A visible base is wanted between a basin's deck and the 45 mm square foot of a mixer's column. Take the hole's axis and the deck's top as datum, +x to the rear. The hole is 32 to 35 mm, and the base must centre the tap in it. Through it pass two hoses, 13 mm across at x -4.5, y ±7 mm, and two studs with 8 mm collars at x 9.5, y ±7 mm. Beneath it goes a rubber ring, 47 mm outside, 37 mm inside and 2 mm thick, to be squeezed about 20%; a 1 mm rubber sheet lies under the column. The studs clamp it with about 4 kN. Splash water must not stand round the column. It may cover 60 x 60 mm of deck. Yearly need: 60,000.

Recesses on both faces, legs and a bright finish in one small piece point to a chromed zinc die casting. It is 51 mm square and 4.5 mm high, with drafted sides.

The upper recess is 45.4 mm square and 1.5 mm deep, so it locates the column with 0.2 mm a side. A 3 mm notch at the rear drains it. The lower recess is 1.6 mm deep, which squeezes the 2 mm ring by 20%.

Hoses and studs leave no room for a full centring ring. Four legs, 5 mm wide and 1.8 mm thick, stand on the x and y axes, in the gaps between them. Their outer faces lie on a 31.2 mm circle, so they enter a 32 mm hole; in a 35 mm hole the tap can shift about 2 mm. They reach 4 mm below the deck's top.

The model, in CadQuery:

```python
"""Plinth."""

import cadquery as cq

COLUMN = 45
COLUMN_R = 1.5
PLINTH, PLINTH_H, PLINTH_R, EDGE_R = 51, 4.5, 1, 0.6
RECESS_Z, FOOT_PLAY, PLINTH_HOLE, NOTCH_W = 3, 0.4, 33, 3  # the column stands in a recess that drains at the rear
SPIGOT_D, SPIGOT_H, SPIGOT_W, SPIGOT_T = 31.2, 4, 5, 1.8  # four legs centre the plinth in the deck's hole
ZINC_IN = 1.5
BASE_SEAL_D = 47
BASE_RECESS = 1.6
UP = (True, True, False)


def rounded(width, height, radius):
    return cq.Sketch().rect(width, height).vertices().fillet(radius)


plinth = (
    cq.Workplane("XY")
    .placeSketch(rounded(PLINTH, PLINTH, PLINTH_R))
    .extrude(PLINTH_H, taper=ZINC_IN)
    .faces(">Z")
    .edges()
    .fillet(EDGE_R)
)

recess = (
    cq.Workplane("XY", origin=(0, 0, RECESS_Z))
    .placeSketch(rounded(COLUMN + FOOT_PLAY, COLUMN + FOOT_PLAY, COLUMN_R))
    .extrude(PLINTH_H - RECESS_Z, taper=-3 * ZINC_IN)
)
plinth = plinth.cut(recess)

# drain
drain = cq.Workplane("XY", origin=(PLINTH / 2, 0, RECESS_Z)).box(PLINTH - COLUMN, NOTCH_W, PLINTH_H, centered=UP)
plinth = plinth.cut(drain)

for diameter, depth in ((BASE_SEAL_D + 0.8, BASE_RECESS), (PLINTH_HOLE, RECESS_Z)):
    plinth = plinth.cut(cq.Workplane("XY").circle(diameter / 2).extrude(depth, taper=3 * ZINC_IN))

# tabs for the legs
tab = (
    cq.Workplane("XY", origin=(SPIGOT_D / 2, 0, BASE_RECESS))
    .placeSketch(rounded(2 * SPIGOT_T + 1, SPIGOT_W + 1, EDGE_R))
    .extrude(RECESS_Z - BASE_RECESS)
)
leg = (
    cq.Workplane("XY", origin=((SPIGOT_D - SPIGOT_T) / 2, 0, BASE_RECESS))
    .placeSketch(rounded(SPIGOT_T, SPIGOT_W, EDGE_R))
    .extrude(-BASE_RECESS - SPIGOT_H, taper=2 * ZINC_IN)
)
for angle in (0, 90, 180, 270):
    plinth = plinth.union(tab.rotate((0, 0, 0), (0, 0, 1), angle))
    plinth = plinth.union(leg.rotate((0, 0, 0), (0, 0, 1), angle))

result = plinth
```
